Below the spool of a patient hoist, a small roller steers the lifting tape; this part is the fixed axle inside it. Two plates hold it, 5 mm thick, 57 mm apart inside, with 6 mm holes. From the left plate's inner face, the roller reaches from 0.4 to 42 mm and must be kept from sliding further right, because a gear turns there from 46 to 56 mm, its teeth passing 4.47 mm from this axle's centreline. The roller has a drawn-cup needle bearing without inner ring, HK0810 (8 x 12 x 10), in each end. The tape presses on it with up to 550 N at 23 mm. Quantity: 60 a year.

Needles without an inner ring roll on the axle itself, so its surface has to be hard and ground. I start from hardened shaft steel, turn the ends and the groove, and grind all over.

The body is 8 mm, as the bearings require. That also lets it pass the gear with about 0.47 mm to spare, so no collar can go on that side. Instead, a groove 7.6 mm in diameter and 0.9 mm wide, 42.3 mm from the left plate, takes a circlip that stops the roller before the gear. The left plate stops it the other way.

Bending is greatest under the right bearing, about 5 N m, or 100 MPa on 8 mm, which is low for this steel.

Both ends step down to 5.97 mm for the plates' holes. The shoulders are 56.8 mm apart, so the plates hold the axle endways with 0.2 mm of play. It is 66 mm long and ends inside the plates' outer faces.

The model, in CadQuery:

```python
"""Guide axle, along z; z = 0 is the middle of the tape, 23 mm to the right of the left plate's inner face."""

import cadquery as cq

LEAD_IN = 0.5

CHEEK_T, CHEEK_Y0, CHEEK_Y1 = 5, -23, 34  # inner faces of the two side plates
TAPE_W = 35
TAPE_ROOM = TAPE_W + 1
GUIDE_JOURNAL = 6
GUIDE_NEEDLE = (8, 12, 10)
GUIDE_HALF = TAPE_ROOM / 2 + 1

GUIDE_AXLE_R, GUIDE_CLIP, GUIDE_CLIP_Y = GUIDE_NEEDLE[0] / 2, (7.6, 11, 0.8), GUIDE_HALF + 0.3  # DIN 471 8 x 0.8

r, y0, y1 = GUIDE_JOURNAL / 2 - 0.015, CHEEK_Y0 - CHEEK_T + 0.5, CHEEK_Y1 + CHEEK_T - 0.5

journals = (
    cq.Workplane("XY", origin=(0, 0, y0))
    .circle(r)
    .extrude(y1 - y0)
    .faces("<Z or >Z")
    .edges()
    .chamfer(LEAD_IN)
)

body = (
    cq.Workplane("XY", origin=(0, 0, CHEEK_Y0 + 0.1))
    .circle(GUIDE_AXLE_R)
    .extrude(CHEEK_Y1 - CHEEK_Y0 - 0.2)
    .faces("<Z or >Z")
    .edges()
    .chamfer(0.3)
)

clip_groove = (
    cq.Workplane("XY", origin=(0, 0, GUIDE_CLIP_Y))
    .circle(GUIDE_CLIP[1] / 2)
    .circle(GUIDE_CLIP[0] / 2)
    .extrude(0.9)
)

axle = journals.union(body).cut(clip_groove)

result = axle
```
